A weatherproof box (IP54) between the tracks of a load carrier, for battery and electrics. Datum: middle of its underside; y toward the idlers.

- Rests on four pads with M10 threads: x ±197, y -233 and -11. The last support ends at y 51.
- Battery 340 x 220 x 170, 22 kg, centred at y 87; strap studs M6 at x ±197. Jolts of 5 g.
- Electrics plate 360 x 232, centred at y -151; M5 studs at x ±168, y -253 and -135.
- Motor-side wall, x/height/thread: ±85/131/M32; ±42/102, ±42/160, ±195/66 and 0/112, all M16; 0/158/M25.
- Opposite wall: -190/110, 90/75, 160/95 and 20/55, all M16; -190/155/M12. These fittings reach 60 mm in.
- A gasketed lid on top.
- Room: 514 wide, 620 long, 242 high.
- 200 a year.

I fold it from one 2 mm DC01 blank and weld the corners shut, so the only openings are ones that get sealed. It is 440 x 550 x 190: plate and battery lie one behind the other, with some 75 mm left past the battery for the fittings in that wall.

The battery's centre lies 36 mm beyond the last support. The 190 mm walls act as beams there, and at 5 g the two far screws together hold down only 1.08 kN x 36/284 = 140 N.

The rim turns outward 24 mm all round. It stiffens the opening and gives the gasket a flat seat, with ten holes for pressed-in standoffs that stop the lid. Stud holes in the floor are filled by clinched studs. The wall holes have 0.3 mm of play, and all but the M12 one have a flat, so the fittings can't turn when their nuts are tightened.

The part in CadQuery (millimetres):

```python
"""Battery box."""

import math

import cadquery as cq

SQUARE = 40
OBLONG = 60
THIN, THIN_BEND = 2, 2  # the sheet, and the inner radius of its bends
CORNER_GAP = 0.2  # between flanges that are welded shut
PAD_L = 44
PAD_REACH = (SQUARE + PAD_L) / 2  # from the middle of the tube that it is welded to
SPROCKET_Z = 228
ROLLER_Y = 28
CROSS_Y, CROSS_Z = 208, 130  # to each side of ROLLER_Y; height above the ground
CROSS_YS = [ROLLER_Y - CROSS_Y, ROLLER_Y + CROSS_Y]
CROSS_TOP = CROSS_Z + OBLONG / 2
BEARER_Y = -70
CENTRES = 63
WORM_Z = SPROCKET_Z + CENTRES
BOX_W, BOX_L, BOX_H, BOX_Y, BOX_FLANGE = 440, 550, 190, 205, 24
RIM_LENGTHS = BOX_W + 2 * BOX_FLANGE, BOX_L + 2 * (THIN_BEND - CORNER_GAP)  # at the ends, along the sides
BOX_BOLT_X, BOX_HOLE = 197, 10.5
BOX_BOLTS = [(s * BOX_BOLT_X, y) for y in (BEARER_Y + PAD_REACH, CROSS_YS[1] - PAD_REACH) for s in (-1, 1)]
LID_EDGE = 9.5
LID_SCREWS = [(s * (BOX_W / 2 + BOX_FLANGE - LID_EDGE), t * 200) for s in (-1, 1) for t in (-1, 0, 1)] + [
    (s * 120, t * (BOX_L / 2 + BOX_FLANGE - LID_EDGE)) for s in (-1, 1) for t in (-1, 1)]
LID_STOP_D = 7.1
BATTERY_Y = 292
TRAY_STUDS = [(s * 168, y) for y in (-48, 70) for s in (-1, 1)]
WALL_PLAY, WALL_FLAT = 0.3, 1  # of a thread in its hole; depth of the flat that keeps a socket, holder or breaker from turning
MOTOR_PORTS, HALL_PORTS, BRAKE_PORTS = ([(s * x, WORM_Z + k * 29, d) for s in (-1, 1)] for x, k, d in ((85, 0, 32), (42, -1, 16), (42, 1, 16)))
PANEL_PORT, CHARGE_PORT = (0, 272, 16), (0, 318, 25)
RESISTOR_PORTS = [(s * 195, 226, 16) for s in (-1, 1)]
STOP_PORT, ANTENNA_PORT = (-190, 270, 16), (-190, 315, 12)
BREAKER_PORT, CHARGE_FUSE_PORT, CONTROL_FUSE_PORT = (90, 235, 16), (160, 255, 16), (20, 215, 16)
SIDES = (-1, 1)

FRONT_PORTS = [*MOTOR_PORTS, *HALL_PORTS, *BRAKE_PORTS, *RESISTOR_PORTS, PANEL_PORT, CHARGE_PORT]
BACK_PORTS = [STOP_PORT, ANTENNA_PORT, BREAKER_PORT, CHARGE_FUSE_PORT, CONTROL_FUSE_PORT]


def wall_openings(ports):
    """The holes of a wall, heights from the box's underside."""
    openings = cq.Workplane("XZ")
    for x, z, d in ports:
        r, height = (d + WALL_PLAY) / 2, z - CROSS_TOP
        if (x, z, d) == ANTENNA_PORT:
            openings = openings.moveTo(x, height).circle(r)
        else:  # a round with a flat on top
            flat = height + r - WALL_FLAT
            half = math.sqrt(r**2 - (r - WALL_FLAT) ** 2)
            openings = openings.moveTo(x - half, flat).threePointArc((x, height - r), (x + half, flat)).close()
    return openings


STRAP_STUDS = [(s * BOX_BOLT_X, BATTERY_Y) for s in SIDES]


def floor_holes():
    return [(x, y - BOX_Y, d) for points, d in ((BOX_BOLTS, BOX_HOLE), (TRAY_STUDS, 5), (STRAP_STUDS, 6)) for x, y in points]


# The seam welds that shut the corners of box and rim against water are not drawn
knee = THIN + THIN_BEND


def strip(plane, across, along):
    """Bent sheet: the floor, two walls and their rims."""
    return (
        cq.Workplane(plane)
        .lineTo(across / 2 - knee, 0)
        .tangentArcPoint((knee, knee))
        .lineTo(across / 2, BOX_H - knee)
        .tangentArcPoint((THIN_BEND, THIN_BEND))
        .lineTo(across / 2 + BOX_FLANGE, BOX_H - THIN)
        .lineTo(across / 2 + BOX_FLANGE, BOX_H)
        .lineTo(across / 2 + THIN_BEND, BOX_H)
        .tangentArcPoint((-knee, -knee))
        .lineTo(across / 2 - THIN, knee)
        .tangentArcPoint((-THIN_BEND, -THIN_BEND))
        .lineTo(0, THIN)
        .mirrorY()
        .extrude(along / 2 - knee, both=True)
    )


box = strip("XZ", BOX_W, BOX_L).union(strip("YZ", BOX_L, BOX_W))

# the walls run on to the corners
walls = (
    cq.Workplane("XY")
    .workplane(offset=knee)
    .rarray(1, BOX_L - THIN, 1, 2)
    .rect(BOX_W, THIN)
    .extrude(BOX_H - 2 * knee)
)
side_walls = (
    cq.Workplane("XY")
    .workplane(offset=knee)
    .rarray(BOX_W - THIN, 1, 2, 1)
    .rect(THIN, BOX_L - 2 * (THIN + CORNER_GAP))
    .extrude(BOX_H - 2 * knee)
)

# so do the rims, to carry the gasket all round
rims = (
    cq.Workplane("XY")
    .workplane(offset=BOX_H)
    .rarray(1, BOX_L + BOX_FLANGE + THIN_BEND, 1, 2)
    .rect(RIM_LENGTHS[0], BOX_FLANGE - THIN_BEND)
    .extrude(-THIN)
)
side_rims = (
    cq.Workplane("XY")
    .workplane(offset=BOX_H)
    .rarray(BOX_W + BOX_FLANGE + THIN_BEND, 1, 2, 1)
    .rect(BOX_FLANGE - THIN_BEND, RIM_LENGTHS[1])
    .extrude(-THIN)
)
box = box.union(walls).union(side_walls).union(rims).union(side_rims)

holes = cq.Workplane("XY")
for x, y, d in floor_holes() + [(x, y, LID_STOP_D) for x, y in LID_SCREWS]:
    holes = holes.moveTo(x, y).circle(d / 2)
box = box.cut(holes.extrude(BOX_H))

for ports, reach in ((FRONT_PORTS, BOX_L), (BACK_PORTS, -BOX_L)):
    box = box.cut(wall_openings(ports).extrude(reach))

result = box
```
